- Keeps loose motor leads away from a running toothed belt inside a robot's forearm.
- Datum: the driven pulley's axis on a flat deck; distances run back toward the motor, 337.5 mm away.
- Belt: 9 mm wide, centred 18 mm above the deck, its backs about 21 mm each side of the middle. Pulley: 45 mm diameter, top at 24 mm. Under it a reducer of 64 mm diameter stands 11 mm high.
- Leads rise through a deck opening 176 to 238 mm back, 24 mm wide, then lie between the belt's two runs. A plug block there is 20 mm wide.
- M4 threads on the middle line at 84, 106, 126 and 166 mm.
- A 17 mm tube on the axis turns ±120° and brings up two leads, 5 and 4 mm thick, which coil above the pulley.
- An outer cover lies 36 mm above the deck and 44 mm from the axis. Its 11.6 mm posts stand 35 mm each side at 54 and 160 mm.
- Must not keep burning. 1,500 a year.

The leads lie both between the belt's runs and above its pulley, so a flat shield won't do. The guard is a low tunnel round belt and pulley, with a trough down its middle. Such a shape suits moulding at this volume, and PC-ABS V0 is self-extinguishing.

Walls are 1.8 mm. The roof is 27 mm high, which leaves about 1 mm over the pulley and 9 mm under the cover, enough for the coiled 5 mm lead. The sides stand 26.5 mm from the middle, clear of the posts, and widen to a 40.5 mm radius round the reducer.

The trough is 23 mm wide for the plug block. Its floor rests on the deck and has a 58 × 20 mm lead opening and four 4.5 mm holes; the screws of the block and lead clamps hold the guard too. A 20 mm hole clears the turning tube.

The guard ends 246 mm back, just past the lead opening. All walls have 1° of draft, and the open end leans by 5° so that the mould can shut off there.

The part in CadQuery (millimetres):

```python
"""Bend belt guard. The driven pulley's axis stands at x = 640, y = 0, the deck lies at z = 96, and the motor is toward smaller x."""

import math
import cadquery as cq

WRIST_X = 640  # the driven pulley's axis
CLEAR = {3: 3.4, 4: 4.5, 5: 5.5, 6: 6.6, 8: 9, 10: 11, 14: 15.5, 16: 18}


def polar(radius, angle, at):
    return at[0] + radius * math.cos(math.radians(angle)), at[1] + radius * math.sin(math.radians(angle))


def oblong(u0, u1, v0, v1, r):
    return [(u0 + r, v0 + r, r), (u1 - r, v0 + r, r), (u1 - r, v1 - r, r), (u0 + r, v1 - r, r)]


def inset(outline, by):
    return [(u, v, r - by) for u, v, r in outline]


def arcs(outline):
    """Start, middle and end of the arc on each circle of an outline."""
    ways = [math.degrees(math.atan2(b[1] - a[1], b[0] - a[0]) - math.acos((a[2] - b[2]) / math.dist(a[:2], b[:2])))
        for a, b in zip(outline, outline[1:] + outline)]
    spans = [(a, (b - a) % 360 if c[2] > 0 else -((a - b) % 360)) for c, a, b in zip(outline, ways[-1:] + ways, ways)]
    return [[polar(c[2], start + turn * f, c) for f in (0, 0.5, 1)] for c, (start, turn) in zip(outline, spans)]


def rim(outline, level):
    bows = arcs(outline)
    path = cq.Workplane("XY", origin=(0, 0, level)).moveTo(*bows[0][0])
    for a, b in zip(bows, bows[1:] + bows):
        path = path.threePointArc(a[1], a[2]).lineTo(*b[0])
    return path.wire().val()


def pad(outline, start, end, draft):
    """An outline extruded from start to end, with draft."""
    far = inset(outline, abs(end - start) * math.tan(math.radians(draft)))
    return cq.Workplane(obj=cq.Solid.makeLoft([rim(outline, start), rim(far, end)], True))


DECK_Z = 96
PLUG_BLOCK_X = (504, 544)
PLUG_BLOCK_SCREWS = [(PLUG_BLOCK_X[0] + 10, 0), (PLUG_BLOCK_X[1] - 10, 0)]
LEAD_WINDOW, LEAD_CLAMPS = oblong(402, 464, -12, 12, 6), {(14, 9.5): (474, 0), (9, 4.6): (556, 0)}  # each bundle's size, and its clamp's screw
TROUGH_SCREWS = [*PLUG_BLOCK_SCREWS, *LEAD_CLAMPS.values()]
BELT_GUARD_WALL, BELT_GUARD_TOP, BELT_GUARD_REAR = 1.8, DECK_Z + 27, 394
BELT_GUARD_CORNER, BELT_GUARD_ROUND = 0.5 * BELT_GUARD_WALL, 1.5 * BELT_GUARD_WALL  # where its walls meet, inside and outside
BELT_GUARD, TROUGH = [(596, -34.5, -8), (WRIST_X, 0, 40.5), (596, 34.5, -8)], oblong(400, 605, -11.5, 11.5, 5)
TROUGH_FLOOR = DECK_Z + BELT_GUARD_WALL
BELT_GUARD_OUTLINE = [(BELT_GUARD_REAR - 8, -22.5, 4), *BELT_GUARD, (BELT_GUARD_REAR - 8, 22.5, 4)]
BELT_GUARD_MOUTH = cq.Plane(
    origin=(BELT_GUARD_REAR, 0, DECK_Z),
    xDir=(0, 1, 0),
    normal=(math.cos(math.radians(5)), 0, -math.sin(math.radians(5))),
)  # it leans 5 degrees for the mould's shut-off


def belt_guard_outer():
    trough = pad(TROUGH, BELT_GUARD_TOP, TROUGH_FLOOR, 1).edges("<Z").fillet(BELT_GUARD_CORNER)
    return (
        pad(BELT_GUARD_OUTLINE, DECK_Z, BELT_GUARD_TOP, 1)
        .cut(trough)
        .edges(">Z")
        .fillet(BELT_GUARD_ROUND)
    )


def belt_guard_room():
    roof = BELT_GUARD_TOP - BELT_GUARD_WALL
    return (
        pad(inset(BELT_GUARD_OUTLINE, BELT_GUARD_WALL), DECK_Z, roof, 1)
        .cut(pad(inset(TROUGH, -BELT_GUARD_WALL), BELT_GUARD_TOP, DECK_Z, 1))
        .edges(">Z")
        .fillet(BELT_GUARD_CORNER)
    )


lead_window = pad(inset(LEAD_WINDOW, 2), DECK_Z, TROUGH_FLOOR + 1, 1)
screw_holes = (
    cq.Workplane("XY", origin=(0, 0, DECK_Z))
    .pushPoints(TROUGH_SCREWS)
    .circle(CLEAR[4] / 2)
    .extrude(BELT_GUARD_WALL + 1, taper=1)
)
wrist_hole = (
    cq.Workplane("XY", origin=(WRIST_X, 0, BELT_GUARD_TOP - BELT_GUARD_WALL))
    .circle(20 / 2)
    .extrude(BELT_GUARD_WALL + 1, taper=1)
)
behind_mouth = cq.Workplane(BELT_GUARD_MOUTH).rect(100, 100).extrude(-30)

guard = (
    belt_guard_outer()
    .cut(belt_guard_room())
    .cut(lead_window)
    .cut(screw_holes)
    .cut(wrist_hole)
    .cut(behind_mouth)
)

result = guard
```
